This is the top cover of a guide robot's head, behind and beside a scanner pod that nods. Datum: the nod axis, on the middle plane.

- The pod is 72 mm wide, with a rounded back of 69 mm radius, and turns from 5° up to 40° down. Its rear should stay covered.
- The lower cover is 144 mm wide, narrows from 72 mm behind the axis to a round tail 244 mm behind it, and ends 40 mm below the axis. Its three screw seats, for M3 screws from below, lie 39 mm below the axis: one 225 mm behind it in the middle, two 100 mm behind and 57 mm to each side.
- A front cover begins 19 mm behind the axis, with rounded ears of 38 mm radius.
- A belt drive inside reaches 64 mm to the left.
- A handhold's stem, with a 26 mm foot, stands 200 mm behind the axis and is fitted after the cover. The handhold's underside is 6.5 mm above the axis.
- Five a year.

Ears, a curved shroud and a flat top in one thin shell can't be bent from sheet, and five a year pay for no mould. The cover is printed from nylon powder, 2.5 mm thick, and painted.

Its top lies 5 mm above the axis, 1.5 mm under the handhold. Behind the pod a shroud of 81 mm radius rises about 65 mm above the axis. The opening has a radius of 73 mm and is 76 mm wide, so the pod turns with 4 mm behind it and 2 mm on each side. The ears continue those of the front cover and, at almost 72 mm from the middle, leave room for the belt drive.

Three bosses with M3 inserts reach 1 mm below the cover's edge. They stand on the screw seats and so set an even 2 mm seam. A 28 mm hole lets the stem's foot pass.

The part in build123d (millimetres):

```python
"""Head cover. X is forward, Y left and Z up; the nod axis runs along Y at x = 92, z = 936."""

import math
from build123d import *

SIDES = (1, -1)  # left, right
SEAM = 2
PRINT_T = 2.5
HEAD_W, HEAD_SEAM_X, HEAD_SEAM_Z, HEAD_TOP, HEAD_TAIL, HEAD_EDGE = 72, 72, 897, 941, -152, 8
NOD = (92, 936)
EAR_R, EAR_EDGE, EAR_BLEND = 38, 28, 30
POD_W = 36
POD_R = 69
SHROUD_R, SHROUD_ANGLE = 81, 36
COVER_SCREWS = [(-133, 0), (-8, 57), (-8, -57)]
GRIP_X = -103
GRIP_NECK_X = -5
STEM_FOOT = 26
STEM_X = GRIP_X + GRIP_NECK_X


def polar(r, angle, about=(0, 0)):
    return (about[0] + r * math.cos(math.radians(angle)), about[1] + r * math.sin(math.radians(angle)))


FLIP = Rot(180, 0, 0)
ON_FLOOR = (Align.CENTER, Align.CENTER, Align.MIN)
HANGING = (Align.CENTER, Align.CENTER, Align.MAX)
ALONG_Y = (90, 0, 0)


def bore(places, d, depth):
    """Flat-bottomed holes down the Z of each place."""
    with Locations(*places):
        Cylinder(d / 2, depth, align=HANGING, mode=Mode.SUBTRACT)


def level(points, z):
    return [Pos(x, y, z) for x, y in points]


def head_prism(inset, z0, z1):
    w, tail, waist = HEAD_W - inset, HEAD_TAIL + inset, 20
    with BuildPart() as part:
        with BuildSketch(Plane.XY.offset(z0)):
            with BuildLine():
                Polyline((waist, -w), (HEAD_SEAM_X + 20, -w), (HEAD_SEAM_X + 20, w), (waist, w))
                for side in SIDES:
                    Bezier((waist, side * w), (waist - 100, side * w), (tail, side * (w - 12)), (tail, 0))
            make_face()
        extrude(amount=z1 - z0)
    return part.part


def cover_body(inset):
    with BuildPart() as part:
        add(head_prism(inset, 880, HEAD_TOP - inset))
        fillet([e for e in part.edges().group_by(Axis.Z)[-1] if e.center().X < HEAD_SEAM_X], HEAD_EDGE - inset)
        with BuildPart() as ears:
            centre, width, sunk = (HEAD_SEAM_X + SEAM, NOD[1]), HEAD_W - 0.5 - inset, HEAD_TOP - 1 - inset
            with BuildSketch(Plane.XZ) as side:  # their backs run out into the top
                with Locations(centre):
                    Circle(EAR_R - inset)
                Polygon((0, 880), (130, 880), (130, sunk), (0, sunk), align=None)
                fillet(side.vertices().sort_by_distance((centre[0] - EAR_R, sunk))[0], EAR_BLEND + inset)
                Polygon((centre[0], 870), (140, 870), (140, 1000), (centre[0], 1000), align=None, mode=Mode.SUBTRACT)
            extrude(amount=width, both=True)
            fillet([e for e in ears.edges() if abs(e.center().Y) > width - 0.01 and e.center().Z > sunk - 0.01 and e.center().X < centre[0] - 0.01], EAR_EDGE - inset)
        with BuildPart() as shroud:
            with Locations((NOD[0], 0, NOD[1])):
                Cylinder(SHROUD_R - inset, 2 * (POD_W + SEAM + PRINT_T + 0.5 - inset), rotation=ALONG_Y)
            fillet(shroud.edges().filter_by(GeomType.CIRCLE), HEAD_EDGE - inset)
            rear = polar(-1, SHROUD_ANGLE)
            split(bisect_by=Plane((NOD[0], 0, NOD[1]), z_dir=(rear[0], 0, rear[1])).offset(inset))
            split(bisect_by=Plane.XY.offset(HEAD_TOP - 12))
    return part.part


with BuildPart() as part:
    add(cover_body(0))
    add(cover_body(PRINT_T), mode=Mode.SUBTRACT)
    split(bisect_by=Plane.XY.offset(HEAD_SEAM_Z + SEAM / 2))
    split(bisect_by=Plane.YZ.offset(HEAD_SEAM_X - SEAM / 2), keep=Keep.BOTTOM)
    with Locations((NOD[0], 0, NOD[1])):
        Cylinder(POD_R + 4, 2 * (POD_W + SEAM), rotation=ALONG_Y, mode=Mode.SUBTRACT)
    with Locations(level(COVER_SCREWS, HEAD_SEAM_Z)):  # bosses
        Cylinder(4.5, HEAD_TOP - 1 - HEAD_SEAM_Z, align=ON_FLOOR)
    bore([place * FLIP for place in level(COVER_SCREWS, HEAD_SEAM_Z)], 4, 8)
    bore([Pos(STEM_X, 0, HEAD_TOP)], STEM_FOOT + 2, 5)

result = part.part
```
